We need a small gear that carries torque from one track wheel of a pool robot to another. Both wheels must turn the same way at the same speed.

Each wheel has a spur gear on its back: 30 teeth, module 2.25, 20° pressure angle, 8 mm wide, in acetal. Seen from the rear wheel's axle, the top wheel's is 88.5 mm forward and 45 up. Between them the chassis has a fixed plastic stud, 20 mm across, at 48.8 forward and 13.6 up; it tapers outward by 0.6° a side. Lengthwise there are 8.7 mm between ribs at the stud's foot and the wheels' flanges.

The rear wheel takes up to 2 N m, and 5 N m at peak. The gear turns at 93 rpm, under water with some fine grit, and gets no grease. Two per robot, so 40,000 a year.

The stud lies 50.6 mm from both wheels. At module 2.25 that leaves 2 × 50.6 / 2.25 - 30 = 15 teeth. One gear between the two keeps their sense of turning.

Moulded acetal runs wet without grease, and at this number the teeth come finished from the tool. At peak, a tooth takes 5 / 0.03375 = 148 N. At the tooth's tip, 134 N of the push acts across it, 4.6 mm above a root that, with sharp corners, is 3.15 mm thick and 8 mm wide. That is 6 × 134 × 4.6 / (8 × 3.15²) = 47 MPa, and 19 MPa at the rated torque. But sharp corners raise this about 1.5 times, to 70 and 28 MPa. Acetal's strength is about 60 MPa, and 25 to 30 MPa in lasting bending to and fro, which these teeth get at every turn.

So teeth with sharp roots would be too weak at peak, by about 10 MPa, and have nothing to spare at the rated torque. The roots are therefore rounded by 0.8 mm, which still clears the wheels' teeth. The stress is then 1.3 × 6 × 134 × 4.14 / (8 × 3.33²) = 49 MPa at peak, and 20 MPa at the rated torque, and acetal bears both.

The teeth are thinned for 0.5 mm of backlash in each mesh, so that grit and moulding spread don't jam them. The bore is 20.3 mm and tapers like the stud. Its mouth is chamfered by 0.5 mm. The gear is 8 mm wide and is held only by the ribs and flanges beside it, with 0.7 mm of play.

The part in FreeCAD (millimetres):

```python
"""Idler gear. Gears the rear wheel to the top wheel. The flanges of the two keep it on its stud. The origin is on the gear's own axis, in its face toward the chassis; Z runs outward"""

import FreeCAD as App
import Part
from FreeCAD import Vector
from math import acos, cos, degrees, hypot, pi, radians, sin, tan

DRAFT = 0.6
GEAR_W = 8
SPUR_MODULE = 2.25
IDLER_TEETH = 15
ROOT = 0.8  # radius at the roots of the teeth
STUD_D = 20


def slope(height, angle=DRAFT):
    return height * tan(radians(angle))


def polar(radius, angle):
    return Vector(radius * cos(radians(angle)), radius * sin(radians(angle)), 0)


def line(start, end):
    return Part.LineSegment(start, end).toShape()


def gear_outline(module, teeth, root, tip, thickness):
    """Involute teeth, 20 degrees; thickness is taken on the pitch circle."""
    pitch = module * teeth / 2
    base = pitch * cos(radians(20))
    involute = lambda r: tan(acos(base / r)) - acos(base / r)
    half = lambda r: degrees(thickness / 2 / pitch + involute(pitch) - involute(max(r, base)))
    flank, edges = (max(root, base), (max(root, base) + tip) / 2, tip), []
    for k in range(teeth):
        at, step = 360 * k / teeth, 360 / teeth
        rise = [polar(r, at - half(r)) for r in flank]
        fall = [polar(r, at + half(r)) for r in reversed(flank)]
        if root < base:
            edges.append(line(polar(root, at - half(root)), rise[0]))
        edges += [Part.Arc(*rise).toShape(), line(rise[-1], fall[0]), Part.Arc(*fall).toShape()]
        if root < base:
            edges.append(line(fall[-1], polar(root, at + half(root))))
        edges.append(line(polar(root, at + half(root)), polar(root, at + step - half(root))))
    return Part.Face(Part.Wire(edges))


def spur_outline(teeth):
    """A gear of the idler's train, with 0.5 of backlash in each mesh."""
    pitch = SPUR_MODULE * teeth / 2
    return gear_outline(SPUR_MODULE, teeth, pitch - 1.25 * SPUR_MODULE, pitch + 0.95 * SPUR_MODULE, pi * SPUR_MODULE / 2 - 0.25)


bore = STUD_D / 2 + 0.15
idler = spur_outline(IDLER_TEETH).extrude(Vector(0, 0, GEAR_W))

upright = [e for e in idler.Edges if abs(e.CenterOfMass.z - GEAR_W / 2) < 1e-4]
upright.sort(key=lambda e: hypot(e.CenterOfMass.x, e.CenterOfMass.y))
idler = idler.makeFillet(ROOT, upright[:2 * IDLER_TEETH])  # the edges nearest the axis, two to a tooth

idler = idler.cut(Part.makeCone(bore + 0.5, bore, 0.5))
idler = idler.cut(Part.makeCone(bore, bore - slope(GEAR_W), GEAR_W - 0.5, Vector(0, 0, 0.5)))

result = idler
Part.show(result)
```
